The operator of a laboratory chiller reads a display and presses five keys on its front cover. This part lies over both and keeps spilled water and glycol out of their openings.

Positions are in mm from the middle of the control field, right and up.
- Rim on the cover, 1.5 high: inner faces at ±58.5 and at 48.5 above
- Below lies a removable socket flap with its top edge at −31. Its middle has a notch, 44 wide at the top and 30 wide at −42, which this part fills
- Display window 86 × 21 at (0, 25), to be read through this part
- Keys 14 across in 15 mm holes, at (−36, 3), (−16, 3), (16, 3), (36, 3) and (36, −16); flush with the cover, travel 0.5
- Yearly need: 1,500

Spills decide the form: the foil has no openings at all. Keys are pressed through it and the display is read through it, so it must be clear and thin. I choose 0.125 mm PET, cut with a steel-rule die and glued to the cover.

The sheet is 116.4 mm wide and leaves 0.3 mm to the rim at both sides and at the top. It lies 1.375 mm below the rim's top, so a wiping cloth does not catch its edge.

The lower edge follows the socket flap at 0.3 to 0.4 mm, with a tongue that fills the flap's notch. The flap can therefore be pulled off without touching the foil.

The keys decide the thickness. Each key leaves only a 0.5 mm ring of free foil in its hole. To go down flat with the key by 0.5 mm, that ring would stretch from 0.5 to 0.71 mm, or by 41%, and PET yields at about 5%. So the foil can only dish across the whole 15 mm hole. At 0.25 mm thick this would take about 7 N at the very centre, on top of the key's own force. At 0.125 mm it takes about 2.6 N, and more under a broad fingertip.

Glue on a key would hold the foil flat to it and leave only the ring to stretch. So the glue goes on the cover alone: it is left out over the display window and in a 16 mm round over each key, which keeps it 0.5 mm back from the edge of the hole. The feel of the keys and the life of the glue round them must still be proved by a test.

CAD program (CadQuery, mm):

```python
"""Key foil."""

import cadquery as cq

CONTROL_W = 120
CONTROL_H = 100
FLAP_H = 19
FOIL_T = 0.125  # dishes over the keys, where it is free of glue


def flap_outline(grow=0):
    u, low, top = CONTROL_W / 2 + grow, -CONTROL_H / 2 - grow, FLAP_H - CONTROL_H / 2 + grow
    return cq.Workplane("XY").polyline(
        [
            (-u, low),
            (u, low),
            (u, top),
            (22 - grow, top),
            (15 - grow, top - 11),
            (grow - 15, top - 11),
            (grow - 22, top),
            (-u, top),
        ]
    ).close()


foil = (
    cq.Workplane("XY")
    .rect(CONTROL_W - 3.6, CONTROL_H - 3.6)
    .extrude(FOIL_T)
    .cut(flap_outline(0.3).extrude(FOIL_T))
)

result = foil
```
